Inside a reception robot's hollow head, this part holds a flexible LED panel of 90 g, 192 × 64 × 3 mm, bent to a radius of 135 mm at its face. From the head's centre, the panel's face comes 90 mm forward at its middle, which is 5 mm above centre; a driver, 40 × 30 × 8 mm, sits on the panel's back and is plugged in from behind; and four pairs of 12 mm posts with M3 screws, at x ±55, z ±54, meet with a gap from 34 to 36 mm forward. Forward of that centre, the head's inner wall follows a ball 238 mm wide and 202 mm high and deep; in front of the panel the 3 mm shell is cut away in a window, at x ±97 and z −31 to 46, into which the panel's upper corners reach by 0.2 mm, and a visor on the shell's outside covers it; the place is dry, and 120 are needed a year.

The panel keeps its curve only if something curved backs it, so the carrier has a bent band, 2 mm thick, that spans the panel's full arc and height, and the panel is glued on it. A 0.12 mm glue line is allowed for.

A flat frame, 122 × 120 × 2 mm, fills the gap between the posts. The screws that close the head also clamp it, through 3.4 mm holes, so it needs no fixings of its own.

Two upright webs, 2 mm thick and 90 mm apart, join frame and band across about 41 mm. For a 90 g panel that is ample. A window of 46 × 36 mm runs through band and frame: it clears the driver by 3 mm all round and lets its plug in from behind. Curve, webs and frame in one piece suit sintered PA12, without a tool.

The part in CadQuery (millimetres):

```python
"""LED carrier."""

import math
import cadquery as cq

BOND = 0.12  # glue line
HEAD_R = 104
LED_SIZE, LED_Z = (192, 64), 5
LED_Y, LED_R, LED_T, LED_DRIVER = -90, 135, 3, (40, 30, 8)  # the panel is bent close behind the visor
CARRIER_Y, CARRIER_T, CARRIER_WEB_X = -34, 2, 45
HEAD_SCREW = (55, 54)
HEAD_SCREWS = [(i * HEAD_SCREW[0], j * HEAD_SCREW[1]) for i in (-1, 1) for j in (-1, 1)]
METRIC = {3: (0.5, 3.4, 2.5, 5.5), 4: (0.7, 4.5, 3, 7), 5: (0.8, 5.5, 4, 8.5), 6: (1, 6.6, 5, 10), 8: (1.25, 9, 6, 13), 10: (1.5, 11, 8, 16)}


def clear(size):
    return METRIC[size][1] / 2


def bent_band(behind, thickness):
    """A band as large as the LED panel, so far behind the panel's face."""
    width, height = LED_SIZE
    angle = math.degrees(width / LED_R)
    return (
        cq.Workplane("XZ")
        .moveTo(LED_R - behind - thickness / 2, 0)
        .rect(thickness, height)
        .revolve(angle, (0, 0, 0), (0, 1, 0))
        .rotate((0, 0, 0), (0, 0, 1), -90 - angle / 2)
        .translate((0, LED_Y + LED_R, LED_Z))
    )


wall = LED_T + BOND
webs = (
    cq.Workplane("XZ", origin=(0, CARRIER_Y, LED_Z))
    .rarray(2 * CARRIER_WEB_X, 1, 2, 1)
    .rect(CARRIER_T, LED_SIZE[1])
    .extrude(CARRIER_Y - LED_Y)
    .cut(bent_band(-LED_T - 10, wall + LED_T + 11))
)
plate = (
    cq.Workplane("XZ", origin=(0, CARRIER_Y, 0))
    .rect(*(2 * size + 12 for size in HEAD_SCREW))
    .extrude(CARRIER_T)
    .edges("|Y")
    .fillet(6)
    .pushPoints(HEAD_SCREWS)
    .circle(clear(3))
    .cutBlind(CARRIER_T)
)
driver_window = (
    cq.Workplane("XZ", origin=(0, 0, LED_Z))
    .rect(LED_DRIVER[0] + 6, LED_DRIVER[1] + 6)
    .extrude(HEAD_R)
    .edges("|Y")
    .fillet(3)
)

result = webs.union(bent_band(wall, CARRIER_T)).union(plate).cut(driver_window)
```
